- A blue line round the white panel on a patrol robot's left side. It also holds that panel, about 0.1 kg, to the robot's back shell.
- Panel: 2.5 mm thick, a rounded outline leaning back toward the top. It runs from 571 to 977 mm above the floor and from 75 mm ahead of the robot's centre to 101 mm behind it.
- The back shell ends at the centre plane. Its side there is 204 mm out at height 620, 211 mm at 830 and 207 mm at 930.
- Ahead of the centre plane lies the chest shell, which curves inward. It must pull off forward while rim and panel stay on.
- The colour must survive scratches from trolleys.
- 100 a year for this side.

A painted line would chip at just the edge that trolleys touch, so the rim is cut from acrylic sheet that is blue right through. Vacuum forming gives the sheet the shell's gentle curve, and the router then cuts out the ring, inside and out.

The ring is about 7 mm wide and 5 mm thick. Its inner edge follows the panel's outline with 0.2 mm for adhesive, and its back follows the shell with the same allowance. The panel is thus bonded all round its edge, with no screws in view.

The front part needs care. If the rim followed the chest's inward curve, it would hook round the chest and trap it. From the centre plane on, its back therefore runs straight forward, in line with the shell's side. The chest shell slides out from under it, and only the part behind the seam is bonded.

The model, in CadQuery:

```python
"""Left rim."""

import math
import cadquery as cq

SEAM = 1.5
BOND = 0.2
TORSO_ROWS = [(425, 210, 209, 208, 2.05, 2.05), (490, 202, 197, 209, 2.25, 2.1), (545, 200, 195, 211, 2.45, 2.1),
              (620, 204, 201, 212, 2.6, 2.15), (720, 210, 210, 209, 2.8, 2.15), (830, 211, 215, 201, 2.9, 2.15),
              (930, 207, 215, 191, 2.8, 2.15), (990, 202, 209, 184, 2.55, 2.15), (1026, 197, 201, 178, 2.4, 2.15),
              (1055, 192, 194, 172, 2.3, 2.15)]
RIM_W = 7
RIM_T = 5
PANEL_EDGE = [(60, 571), (40, 582), (20, 603), (-33, 683), (-62, 754), (-82, 825), (-99, 896), (-101, 945), (-90, 968),
              (-67, 977), (-42, 971), (-7, 945), (20, 896), (42, 825), (59, 754), (71, 683), (75, 610), (72, 581)]
REACH = 400


def outline(x, y0, y1, z0, z1, n, mid, slope):
    """The outline across X at x: y0 to y1 wide at height mid, z0 to z1 high. n: fullness above and below. Both halves lean in by slope."""
    y, half, edges = (y0 + y1) / 2, (y1 - y0) / 2, []
    for high, power in zip((z1 - mid, z0 - mid), n):
        lean = min(slope * abs(high), 0.6 * half)
        turns = [k * math.pi / 400 for k in range(401)]
        rise = [abs(math.sin(t)) ** (2 / power) if 0 < k < 400 else 0 for k, t in enumerate(turns)]
        fine = [(y + (half - lean * r) * math.copysign(abs(math.cos(t)) ** (2 / power), math.cos(t)), mid + high * r) for t, r in zip(turns, rise)]
        run = [0]
        for a, b in zip(fine, fine[1:]):
            run.append(run[-1] + math.dist(a, b))
        spots = [(sum(r <= s for r in run) - 1, s) for s in [run[-1] * k / 12 for k in range(1, 12)]]
        between = [[u + (v - u) * (s - run[i]) / (run[i + 1] - run[i]) for u, v in zip(fine[i], fine[i + 1])] for i, s in spots]
        ways = [cq.Vector(0, -lean, way * high).normalized() * (run[-1] / 12) for way in (1, -1)]
        points = [cq.Vector(x, *p) for p in (fine[0], *between, fine[-1])]
        edges.append(cq.Edge.makeSpline(points, tangents=ways, parameters=list(range(13)), scale=False))
    return cq.Wire.assembleEdges(edges)


def even(rows):
    """Rows at even steps, on curves that pass through the given ones and never overshoot them."""
    steps = [math.hypot(b[0] - a[0], max(abs(v - u) for u, v in zip(a[1:5], b[1:5]))) for a, b in zip(rows, rows[1:])]
    rates = [[(v - u) / h for u, v in zip(a, b)] for a, b, h in zip(rows, rows[1:], steps)]
    slopes = [rates[0], *([2 * p * q / (p + q) if p * q > 0 else 0 for p, q in zip(a, b)] for a, b in zip(rates, rates[1:])), rates[-1]]
    out, count = [], 26
    for i in range(count):
        s, k = i * sum(steps) / (count - 1), 0
        while k < len(steps) - 1 and s > steps[k]:
            s, k = s - steps[k], k + 1
        t, h = s / steps[k], steps[k]
        out.append([(1 + 2 * t) * (1 - t) ** 2 * a + t * (1 - t) ** 2 * h * p + t * t * (3 - 2 * t) * b + t * t * (t - 1) * h * q
                    for a, b, p, q in zip(rows[k], rows[k + 1], slopes[k], slopes[k + 1])])
    return out


def skin(rows, wall, at, draft=1.5):
    """A smooth solid along X through rows (x, y0, y1, z0, z1, n above, n below, mid), less wall all round."""
    rows, wires = even(rows), []
    for k, row in enumerate(rows):
        a, b = rows[max(k - 1, 0)], rows[min(k + 1, len(rows) - 1)]
        rise = [math.hypot(1, (b[i] - a[i]) / (b[0] - a[0])) for i in range(1, 5)]
        sizes = [row[i + 1] + wall * rise[i] * (-1) ** i for i in range(4)]
        wire = outline(row[0], *sizes, row[5:7], row[7], math.tan(math.radians(draft)) * min(max(rise[:2]), 4))
        wires.append(wire.moved(at.location))
    return cq.Workplane(obj=cq.Solid.makeLoft(wires))


UPRIGHT = cq.Plane(origin=(0, 0, 0), xDir=(0, 0, 1), normal=(0, 1, 0))


def torso_skin(wall):
    return skin([(z, -a, a, -back, front, *n, 0) for z, a, back, front, *n in TORSO_ROWS], wall, UPRIGHT)


def prism(points, length=REACH):
    return cq.Workplane("YZ").spline(points, periodic=True, makeWire=True).extrude(length)


def layer(surface, outer, inner, bounds):
    """What lies between two depths under a skin, inside a prism."""
    return surface(outer).intersect(bounds).cut(surface(inner))


def panel_edge(grow):
    """Points round the side panel's edge, counterclockwise, moved out by grow."""
    edge = cq.Edge.makeSpline([cq.Vector(*p) for p in PANEL_EDGE], periodic=True)
    spots = [edge.positionAt(k / 200) + cq.Vector(0, 0, grow).cross(edge.tangentAt(k / 200)) for k in range(200, 0, -1)]
    return [(p.x, p.y) for p in spots]


def flank_skin(wall):
    """The back's skin, carried straight on past the seam so that the chest shell draws out from under the side panels."""
    rear_half = cq.Workplane("XZ", origin=(0, -SEAM / 2, 740)).rect(2 * REACH, 2 * REACH).extrude(REACH)
    flank = torso_skin(wall).intersect(rear_half)
    front = cq.Solid.extrudeLinear(flank.faces(">Y").val(), cq.Vector(0, 130, 0))
    return flank.union(cq.Workplane(obj=front))


def make_right_rim():
    rim = layer(flank_skin, -BOND - RIM_T, -BOND, prism(panel_edge(RIM_W)))
    return rim.cut(prism(panel_edge(BOND)))


result = make_right_rim().mirror("YZ")
```
